An M6 bolt has to cross a 25 x 3 mm round tube of 316 stainless and clamp a bracket against its far side. Tightened to 3 N m, it pulls with about 2.5 kN, and the tube's curved walls should neither be squeezed nor serve as a seat.

Design the piece that sits in the tube round the bolt. The tube has a 16 mm hole through both walls, square to its axis. A 12 mm washer sits on the outer end; the bracket or a shim bears on the other. The frame is welded, so allow for holes that end up some tenths out of line. It lives in fresh water. Twelve are needed for the one vehicle this year.

This is a plain turned bush in 316, the tube's own steel, so it can be welded in and will not corrode against it.

It is 25 mm long, the tube's diameter, so its end faces lie level with the tube's crown and give bolt and bracket a flat seat. Outside it measures 15.9 mm, an easy fit in the 16 mm hole. Where the tube's wall curves away, the sleeve stands up to about 2.9 mm proud, which leaves a corner for the weld.

The 7.5 mm bore gives the M6 bolt 0.75 mm all round to take up welding errors. With the outer edges broken by 0.5 mm, each end keeps a flat 14.9 mm across, more than the washer's 12. The bolt's 2.5 kN on 154 mm² is 16 MPa, and the tube's walls are spared the squeeze.

CAD program (CadQuery, mm):

```python
"""Rail sleeve. Welded through a rail: it takes a bolt's pull off the tube's walls and gives a flat seat"""

import cadquery as cq

EDGE = 0.5
TUBE_D = 25
SLEEVE_D = 16
SLEEVE_BORE = 7.5

d = SLEEVE_D - 0.1
result = (
    cq.Workplane("XY")
    .circle(d / 2)
    .extrude(TUBE_D / 2, both=True)
    .faces("|Z")
    .edges()
    .chamfer(EDGE)
    .cut(cq.Workplane("XY").circle(SLEEVE_BORE / 2).extrude(TUBE_D, both=True))
)
```
